Four of these let a truck lift our robot, which weighs 1,145 kg once it is unbolted from its riser; that makes 12,000 a year. Each is fixed to an upright machined pad with three M12 threads in a level row, 30 mm apart. Take the middle thread as the origin.

The fork passes level with the threads and parallel to the pad, its centre 122 mm out. It may be 180 mm wide and 70 mm thick. The pad's flat reaches at least 24 mm above the threads and 40 mm below. The fastening must be reachable with a straight driver from outside.

Assume that the robot rocks and only two pockets carry it, 5.6 kN each. They stay on the robot for life, in a welding cell, and get knocked by forks.

A closed loop round the fork can be cut straight from box section, with no welding. A 250 × 100 × 8 mm tube in S355, sawn 120 mm long, gives a slot 84 mm high for the 70 mm fork.

The screw heads and washers stand 14.5 mm into the slot. That leaves 219 mm of clear width for a 180 mm fork. A 200 mm tube would leave only 169 mm.

Three 13.5 mm holes go through the inner wall. Opposite them a 92 × 46 mm window is milled in the outer wall, so that a driver passes straight through.

The fork's lift tries to tip the pocket with 5.6 × 0.122 = 0.68 kN m. Prying about the pad's upper edge, 24 mm above the row, it pulls 28.5 kN on three screws, or 9.5 kN each. A tightened M12 carries that easily. Bending of the walls should be proved by a lifting test. The pocket is tumbled and powder coated.

CAD program (build123d, mm):

```python
"""Fork pocket. The origin is the middle thread at the pad's face; x runs along the fork, y up and z out from the pad."""

import math
from typing import NamedTuple
from build123d import *

STOCK = 3
PITCH = {4: 0.7, 5: 0.8, 6: 1, 8: 1.25, 10: 1.5, 12: 1.75, 16: 2, 20: 2.5, 24: 3}
CLEAR = {4: 4.5, 5: 5.5, 6: 6.6, 8: 9, 10: 11, 12: 13.5, 16: 17.5, 20: 22}


def corners(w, h, u=0.0, v=0.0):
    return [(u + a * w / 2, v + b * h / 2) for a, b in ((-1, -1), (1, -1), (1, 1), (-1, 1))]


def look(way, x=0.0, y=0.0, z=0.0):
    """The plane through a point that looks along "+X" ... "-Z"; its u is X, or Y if it looks along X."""
    normal = [(1 if way[0] == "+" else -1) * (way[1] == a) for a in "XYZ"]
    return Plane((x, y, z), (0, 1, 0) if way[1] == "X" else (1, 0, 0), normal)


def arcs_face(arcs):
    """The face inside arcs (start, middle, end) and points that straight lines link."""
    edges = []
    for this, following in zip(arcs, arcs[1:] + arcs[:1]):
        if len(this) == 3:
            edges.append(Edge.make_three_point_arc(*this))
        if (this[-1] - following[0]).length > 1e-6:
            edges.append(Edge.make_line(this[-1], following[0]))
    face = Face(Wire(edges))
    return face if face.normal_at().Z > 0 else -face


def outline(points, on=Plane.XY, r=0.0):
    """A polygon of (u, v) or (u, v, corner radius)."""
    arcs = []
    for k, p in enumerate(points):
        here, radius = Vector(p[:2]), p[2] if len(p) > 2 else r
        a, b = ((Vector(points[i % len(points)][:2]) - here).normalized() for i in (k - 1, k + 1))
        half = math.radians(a.get_angle(b)) / 2
        arcs.append([here + a * (radius / math.tan(half)), here + (a + b).normalized() * (radius / math.sin(half) - radius), here + b * (radius / math.tan(half))] if radius else [here])
    return on * arcs_face(arcs)


def spin(points, on=Plane.XY, mode=Mode.ADD):
    """Revolves (radius, height[, corner radius]) about the normal of a plane."""
    revolve(outline(points, Plane(on.origin, on.x_dir, -on.y_dir)), Axis(on.origin, on.z_dir), mode=mode)


class Seat(NamedTuple):
    """A round face or recess with its floor in a plane. core: the hole already there; lead: the chamfer of a seat that fits."""
    on: Plane
    d: float
    high: float = STOCK + 1
    core: float = 0
    lead: float = 0
    at: tuple = ((0, 0),)


class Land(NamedTuple):
    """A flat face, or a keyseat, milled down to a plane."""
    on: Plane
    w: float
    h: float
    at: tuple = ((0, 0),)
    high: float = STOCK + 1
    r: float = 10


class Groove(NamedTuple):
    """A groove for an O-ring of 2 mm cord, with its floor in a plane; d is its mean diameter."""
    on: Plane
    d: float
    w: float = 3
    high: float = 1.5
    at: tuple = ((0, 0),)


class Collar(NamedTuple):
    """The ring behind a flange that its screws bear on, with its floor in a plane."""
    on: Plane
    d: float
    core: float
    high: float
    at: tuple = ((0, 0),)


class Vee(NamedTuple):
    """A short notch along u, sunk into a plane by a pointed cutter; a slanted drill starts square on its flank. d: its width; slope: that of its flanks."""
    on: Plane
    d: float
    long: float
    slope: float
    at: tuple = ((0, 0),)

    def deep(self):
        return self.d / 2 * math.tan(math.radians(self.slope))

    def flank(self):
        return Plane(self.on.location * Pos(0, -self.d / 4, -self.deep() / 2) * Rot(-self.slope, 0, 0))


class Holes(NamedTuple):
    """Holes from a plane down: "drill", "ream", "tap" or "tap through"; sink: diameter and depth of a counterbore; fine: the pitch of a fine thread."""
    on: Plane
    at: list
    d: float
    depth: float
    kind: str = "drill"
    sink: tuple = ()
    fine: float = 0

    def pitch(self):
        return self.fine or PITCH[self.d]

    def places(self, lift=0.0):
        return [self.on.location * Pos(u, v, lift - (self.sink[1] if self.sink else 0)) for u, v in self.at]

    def drilled(self):
        """Diameter and full depth of the drilled hole."""
        if self.kind.startswith("tap"):
            return math.floor((self.d - self.pitch()) * 10 + 0.51) / 10, self.depth + 2.5 * self.pitch()
        return self.d, self.depth


def machine(cuts):
    """Takes seats, lands and holes out of the piece being built."""
    faces, holes = [], []
    for cut in cuts:
        with BuildPart(mode=Mode.PRIVATE) as tool:
            if isinstance(cut, Land):
                extrude(outline(corners(cut.w, cut.h), r=cut.r), cut.high)
            elif isinstance(cut, Groove):
                spin(corners(cut.w, cut.high, cut.d / 2, cut.high / 2))
            elif isinstance(cut, Collar):
                hoop(cut.core, cut.d, 0, cut.high)
            elif isinstance(cut, Vee):
                extrude(outline([(-cut.d / 2, 0), (0, -cut.deep()), (cut.d / 2, 0)], look("+X")), cut.long / 2, both=True)
                for end in (1, -1):
                    spin([(0, -cut.deep()), (cut.d / 2, 0), (0, 0)], Plane((end * cut.long / 2, 0, 0), (0, 1, 0), (0, 0, 1)))
            elif isinstance(cut, Seat):
                r, c = cut.d / 2, cut.lead
                spin([(0, 0), (r, 0), *([(r, cut.high - c)] if c else []), (r + c, cut.high), (0, cut.high)])
            else:
                r, (drill, deep) = cut.d / 2, cut.drilled()
                mouth = [(cut.sink[0] / 2, 0), (cut.sink[0] / 2, -cut.sink[1]), (r, -cut.sink[1])] if cut.sink else [(r, 0)]
                end = [(drill / 2, -cut.depth), (drill / 2, -deep), (0, -deep)] if cut.kind == "tap" else [(0, -cut.depth)]
                spin([(0, 0), *mouth, (r, -cut.depth), *end])
        (holes if isinstance(cut, Holes) else faces).extend(tool.part.moved(cut.on.location * Pos(u, v)) for u, v in cut.at)
    for tools in filter(None, (faces, holes)):
        add(tools, mode=Mode.SUBTRACT)


def hoop(bore, d, z0, z1, mode=Mode.ADD):
    spin([(bore / 2, z0), (d / 2, z0), (d / 2, z1), (bore / 2, z1)], mode=mode)


POCKET_L, POCKET_W, POCKET_H, POCKET_T = 120, 250, 100, 8  # they lift the folded robot without its riser
POCKET_HOLES = Holes(look("-Z"), [(u, 0) for u in (-30, 0, 30)], CLEAR[12], POCKET_T)
POCKET_CUTS = [POCKET_HOLES, Land(look("+Z", 0, -6, POCKET_W - POCKET_T - 1), 92, 46, high=POCKET_T + 1, r=20)]

with BuildPart() as p:
    with BuildSketch(look("+X", z=POCKET_W / 2)):
        RectangleRounded(POCKET_H, POCKET_W, 2 * POCKET_T)
        RectangleRounded(POCKET_H - 2 * POCKET_T, POCKET_W - 2 * POCKET_T, POCKET_T, mode=Mode.SUBTRACT)
    extrude(amount=POCKET_L / 2, both=True)
    machine(POCKET_CUTS)

result = p.part
```
